- Holds the upper part of a 30 ml plastic syringe steady in a dispensing robot's metal holder.
- Barrels measure 24.8 to 25.5 mm across, with walls of only 1.2 mm. They must not be scratched or dented.
- Holder: a plate 9 mm thick with a round hole of 30.05 mm. Three M3 set screws enter the hole at half its depth, 45° apart, and press on the part.
- Thumb nut: holds the part down from above. It is 9.5 mm across, centred 19.7 mm from the hole's axis, and its underside is 3 mm above the plate. Below it is a 5 mm collar that the part must clear.
- The part lifts out upward by hand once the nut is off and the screws are slack.
- It meets adhesives, greases and cleaning solvents.
- 300 a year.

One bush has to fit every barrel, so it must close. I turn it to a 25.6 mm bore, which slips over the largest barrel, and cut one slit of 4 mm. With the slit shut, the bore is smaller by 4 / 3.14 = 1.3 mm, or 24.3 mm, which leaves 0.5 mm of squeeze for the smallest barrel at 24.8 mm; the grip there must be tested. A slit of 2.5 mm would close the bore by only 2.5 / 3.14 = 0.8 mm: the shut bush would just reach that barrel with no squeeze left, and a bore cut slightly large would leave it loose. The slit must face midway between two set screws, since an M3 screw over it would pass through and dent the barrel.

The body is 30 mm across and 9 mm deep, flush with the holder's underside. Its 2.2 mm wall spreads the screws' pressure over the thin barrel, yet bends easily once slit.

The rim is 34 mm across and 3 mm thick. It keeps the bush from falling through and ends level with the thumb nut's underside. The nut laps it by 2 mm, and the nut's collar clears it by 0.2 mm. Small chamfers lead the bush into its hole and the barrel into the bush.

Acetal is slippery, springy and resists most solvents. At 300 a year, turning from bar and one cut on the mill need no mould.

The model, in CadQuery:

```python
"""Barrel bush."""

import cadquery as cq

LEAD_IN = 0.5
CLAMP_ARM_T = 9
BUSH_D = 30
BUSH_BORE = 25.6
BUSH_RIM = 34
BUSH_RIM_T = 3
BUSH_SLIT = 4  # lets the bore close to 24.3, under the smallest barrel

bore, body, rim, low, edge = BUSH_BORE / 2, BUSH_D / 2, BUSH_RIM / 2, -CLAMP_ARM_T, LEAD_IN

# A profile of (radius, z) revolved about z.
bush = (
    cq.Workplane("XZ")
    .polyline(
        [
            (bore, low),
            (body - edge, low),
            (body, low + edge),
            (body, 0),
            (rim, 0),
            (rim, BUSH_RIM_T),
            (bore + edge, BUSH_RIM_T),
            (bore, BUSH_RIM_T - edge),
        ]
    )
    .close()
    .revolve(360, (0, 0), (0, 1))
)
slit = (
    cq.Workplane("XY", origin=(0, 0, low))
    .box(rim, BUSH_SLIT, CLAMP_ARM_T + BUSH_RIM_T, centered=(False, True, False))
)

result = bush.cut(slit)
```
